Between the winding of a 220 V motor and its steel core, each of the twelve slots needs insulation, 360,000 pieces a year. The core is 45 mm long, with teeth 11 mm wide every 30° and parallel flanks; measured along each tooth's own axis, the slot runs from the back of the tooth tips at 37.5 mm to its floor at 52 mm. The floor's two flats meet in the slot's middle, and corners have 0.4 mm radii. After the insulation is in, a 2.3 mm needle winds through the 3.2 mm mouth, which must stay open until the winding is done. A folded film separator is then slid into each slot; its feet lie between the coils and the liner's lips, lap the lips by 2.3 mm and close the slot. Plastic saddles 3.5 mm high cover the tooth ends, flush with the flanks. The winding reaches 120 °C and is later dipped in varnish.

A single film that lines lips, flanks and floor has no seam for the wire to find. It is PET, 0.25 mm thick, which stands about 130 °C and costs less than high-temperature films. A steel-rule die cuts it flat, and it is folded hot over a form.

The section follows the slot with 0.02 mm of play, so it takes little room from the copper. Its lips lie behind the tooth tips and end flush with the 3.2 mm mouth, leaving the needle's way free. At their edges the liner alone keeps the wire barely 0.3 mm from the steel, so the separator must be in before the winding is put under voltage. The folds have a 0.3 mm inner radius.

The liner is 50 mm long and stands 2.5 mm out at each end of the core. This gives the wire a creepage path to the steel and laps the flanks of the 3.5 mm saddles, so no iron lies bare between the two. The varnish then fixes it.

CAD program (OpenSCAD, mm):

```openscad
// Slot liner. One film round the whole slot. It stands 2.5 out of each end of the stack, the creepage from wire to iron.

$fn = 96;

STACK = 45;
SLOTS = 12;
TOOTH = 11;
TIP_BACK = 37.5;
SLOT_FLOOR = 52;
SLOT_MOUTH = 3.2;  // a lane of this width stays open down the whole slot, for a winding needle of 2.3
FILM = 0.25;
FILM_BEND = 0.3;
LINER_PLAY = 0.02;
LINER_OUT = 2.5;

function turned(points, angle) =
    [for (p = points) [p.x * cos(angle) - p.y * sin(angle), p.x * sin(angle) + p.y * cos(angle)]];

function mirrored(points) =
    [for (i = [len(points) - 1 : -1 : 0]) [-points[i].x, points[i].y]];

HALF_SLOT = 180 / SLOTS;

// How far the middle of the slot lies from a tooth that stands along y, less a distance square to it.
function slot_middle(y, short = 0) = y * tan(HALF_SLOT) - short / cos(HALF_SLOT);

LINER_LONG = STACK + 2 * LINER_OUT;

gap = LINER_PLAY + FILM / 2;
flank = TOOTH / 2 + gap;
low = TIP_BACK + gap;
high = SLOT_FLOOR - gap;
lip = slot_middle(TIP_BACK, SLOT_MOUTH / 2);
mouth_cut = 1;  // reach of the mouth cutter to each side of the film

// Middle of the film in a slot that stands along y: over both flanks and the floor, closed across the mouth.
module liner_loop() {
    side = turned([[flank, low], [flank, high]], HALF_SLOT);
    polygon(concat(
        side,
        [[0, high / cos(HALF_SLOT)]],
        mirrored(side),
        [[0, low / cos(HALF_SLOT)]]
    ));
}

// The loop drawn in to the centres of its bends, then rounded out again.
module bent_loop(radius) {
    offset(r = radius)
        offset(delta = -(FILM_BEND + FILM / 2))
            liner_loop();
}

// Opening between the lips, with each end of the film cut square.
module mouth() {
    side = turned([[lip, low - mouth_cut], [lip, low + mouth_cut]], HALF_SLOT);
    polygon(concat(side, mirrored(side)));
}

// Section of the folded film.
module folded_film() {
    difference() {
        bent_loop(FILM_BEND + FILM);
        bent_loop(FILM_BEND);
        mouth();
    }
}

linear_extrude(height = LINER_LONG, center = true)
    folded_film();
```
